- One layer of the rotor core in an eight-pole servo motor. The core is 40 mm long and is built as two packs of 20 mm.
- Shaft: 45.06 mm across; the core must grip it by shrinking.
- Magnets: eight to a pack, bonded round the core at a radius of 49 mm and 45° apart, with 1.6 mm between neighbours. Their edges are 1.7 mm thick.
- Balance rings: one against each end of the core, with eight 6 mm holes 45° apart on an 84 mm circle. The jig holes and pegs must lie in line with these holes.
- The second pack's magnets must lie 7.5° round from the first's, set at assembly without measuring.
- Layers must leave the press already joined into packs.
- Duty: 28.6 N m peak, up to 3,000 rpm, in a field that pulses as the stator's teeth pass.
- Needed: 480,000 layers a year.

Pulsing fields drive eddy currents in solid steel, so the core is built from insulated electrical sheet 0.5 mm thick. At this number a progressive die is the clear choice. It pierces the holes, forms the pegs and blanks the 98 mm outline.

Eight small ribs, 1.5 mm wide and 1 mm high, stand between the magnets and set their pitch during bonding. They stay below the magnets' 1.7 mm edges.

Four half-sheared pegs, 2 mm across, press into the next sheet and hold each pack together. If every layer had them, each pack would also lock to the next one in the die. So in every 40th layer, the first of each pack, the die pierces these four places right through, 2 mm across. That layer has no pegs to catch the pack before it, and the second layer's pegs grip in its holes. The program builds the pegged layer, and the pierced one with PACK_START set to True. The 45 mm bore leaves 0.06 mm of interference on the shaft.

The 7.5° offset comes from two 5 mm jig holes placed 3.75° off the poles' centrelines. With one pack turned over, its holes lie 3.75° off on the other side. Two pins through both packs then set the full offset, so one die makes both.

CAD program (FreeCAD, mm):

```python
"""Rotor lamination. The jig holes lie half the stagger off the poles: with the front pack turned over, two guide pins through both packs set it."""

import FreeCAD as App
import Part
from FreeCAD import Vector
from math import cos, radians, sin

SHEET_T = 0.5
INTERLOCK_D = 2
INTERLOCK_GRIP = 0.01
INTERLOCK_H = 0.25
PACK_START = False  # True for the first layer of each pack, every 40th: pierced where the others have pegs
POLES = 8
CORE_D = 98
CORE_BORE = 45
STAGGER = 7.5
POLE_RIB_W = 1.5
POLE_RIB_H = 1
BALANCE_PCD = 84
JIG_HOLE, JIG_POLES, INTERLOCK_POLES = 5, (0, 4), (1, 3, 5, 7)


def turned_by(x, y, angle):
    a = radians(angle)
    return x * cos(a) - y * sin(a), x * sin(a) + y * cos(a)


def on_circle(pcd, angles):
    return [turned_by(pcd / 2, 0, a) for a in angles]


def evenly(count, first=0):
    return [first + 360 / count * k for k in range(count)]


def drill(body, plane, places, d, depth):
    """Holes that go down from a plane."""
    return body.cut([Part.makeCylinder(d / 2, depth, plane.multVec(Vector(x, y, -depth))) for x, y in places])


def rear_face(z):
    return App.Placement(Vector(0, 0, z), App.Rotation())


def interlocks(body, places):
    """Half-sheared pegs, which the die presses into the pits of the next sheet."""
    pegs = [Part.makeCylinder((INTERLOCK_D + INTERLOCK_GRIP) / 2, INTERLOCK_H, Vector(x, y, SHEET_T)) for x, y in places]
    body = body.fuse(pegs).removeSplitter()
    return drill(body, rear_face(INTERLOCK_H), places, INTERLOCK_D, INTERLOCK_H)


POLE_HOLES = on_circle(BALANCE_PCD, evenly(POLES, -STAGGER / 2))
ROTOR_INTERLOCKS, JIG_HOLES = [POLE_HOLES[k] for k in INTERLOCK_POLES], [POLE_HOLES[k] for k in JIG_POLES]

rib = Part.makeBox(2 * POLE_RIB_H, POLE_RIB_W, SHEET_T, Vector(CORE_D / 2 - POLE_RIB_H, -POLE_RIB_W / 2, 0))
rib = rib.makeFillet(0.3, [e for e in rib.Edges if e.BoundBox.ZLength > SHEET_T / 2])
ribs = [rib.rotated(Vector(0, 0, 0), Vector(0, 0, 1), a) for a in evenly(POLES, 180 / POLES)]

sheet = Part.makeCylinder(CORE_D / 2, SHEET_T)
sheet.rotate(Vector(0, 0, 0), Vector(0, 0, 1), 180 / POLES)  # puts the seam under a rib
sheet = sheet.fuse(ribs).removeSplitter()
sheet = sheet.cut(Part.makeCylinder(CORE_BORE / 2, SHEET_T))
sheet = drill(sheet, rear_face(SHEET_T), JIG_HOLES, JIG_HOLE, SHEET_T)
if PACK_START:
    sheet = drill(sheet, rear_face(SHEET_T), ROTOR_INTERLOCKS, INTERLOCK_D, SHEET_T)  # parts the packs in the die
else:
    sheet = interlocks(sheet, ROTOR_INTERLOCKS)

result = sheet
Part.show(result)
```
